A hardened gear pin of 2.46 mm turns in one of these at each end, at up to 223 rpm in grease, and presses on the worse one with about 310 N at stall and a third of that in steady work. The pin enters 2.05 mm or more from the thrust face, with its last 0.3 mm chamfered, and a steel collar of 3.4 mm rubs lightly on that face at up to 3,540 rpm; behind that face lies a moulded plastic boss, 6.7 mm across, with a seat made 0.04 mm smaller than the part and 2.25 mm of depth at most. The seat's mouth is recessed to 5.4 mm across for a flange, with the recess's floor 0.4 mm behind the thrust face. Two go into each servo, so 40,000 a year.

Plastic would creep under a pin this small, so the pin runs in free-cutting brass, turned from bar and reamed. The bore is 2.47 mm: 0.01 mm of clearance keeps the gear centres true and still admits grease.

A length of 2.2 mm uses the depth available. Without the pin's chamfer, 1.75 mm bears. The pressure at stall is 310 N / (2.46 × 1.75 mm) = 72 MPa, and about 24 MPa in steady work; the high figure comes only when the pin is hardly turning.

The outside is 4.5 mm, which spreads the load over the plastic and leaves 1.1 mm of boss around it. A flange of 5.3 × 0.4 mm covers the 3.4 mm collar's track and keeps thrust from pushing the bush into its seat. A 0.2 mm chamfer at the far end starts it straight.

A plain press fit slackens as the plastic creeps, so a plain bush could come to turn in its seat. The outside therefore has a straight knurl between flange and chamfer: 28 grooves at 0.5 mm pitch, 4.5 mm over the crests. The crests bite 0.02 mm a side, and the plastic creeps into the grooves and keys the bush. The grooves are only 0.1 mm deep, which leaves lands 0.3 mm wide to carry the load. The bore is reamed after knurling, which could squeeze it.

The part in OpenSCAD (millimetres):

```openscad
// Pin bush.

$fn = 96;
eps = 0.01;

PIN_BUSH_BORE = 2.47;
PIN_BUSH_D = 4.5;
BUSH_L = 2.2;
BUSH_LEAD_IN = 0.2;
KNURL_GROOVES = 28;  // straight, 0.5 pitch; PIN_BUSH_D is over the crests
KNURL_DEPTH = 0.1;
BUSH_FLANGE_D = 5.3;  // of the pin bushes
BUSH_FLANGE_T = 0.4;
outside = PIN_BUSH_D;
bore = PIN_BUSH_BORE;
flanged = true;

module body() {
    rotate_extrude()
        polygon([
            [0, 0],
            [outside / 2, 0],
            [outside / 2, BUSH_L - BUSH_LEAD_IN],
            [outside / 2 - BUSH_LEAD_IN, BUSH_L],
            [0, BUSH_L]
        ]);
}

// knurl: 90 degree grooves, which the flange closes at its end
module knurl() {
    for (i = [0 : KNURL_GROOVES - 1])
        rotate([0, 0, i * 360 / KNURL_GROOVES])
            translate([outside / 2, 0, -eps])
                cylinder(r = KNURL_DEPTH, h = BUSH_L + 2 * eps, $fn = 4);
}

difference() {
    union() {
        difference() {
            body();
            knurl();
        }
        if (flanged)
            cylinder(d = BUSH_FLANGE_D, h = BUSH_FLANGE_T);
    }
    translate([0, 0, -eps])
        cylinder(d = bore, h = BUSH_L + 2 * eps);
}
```
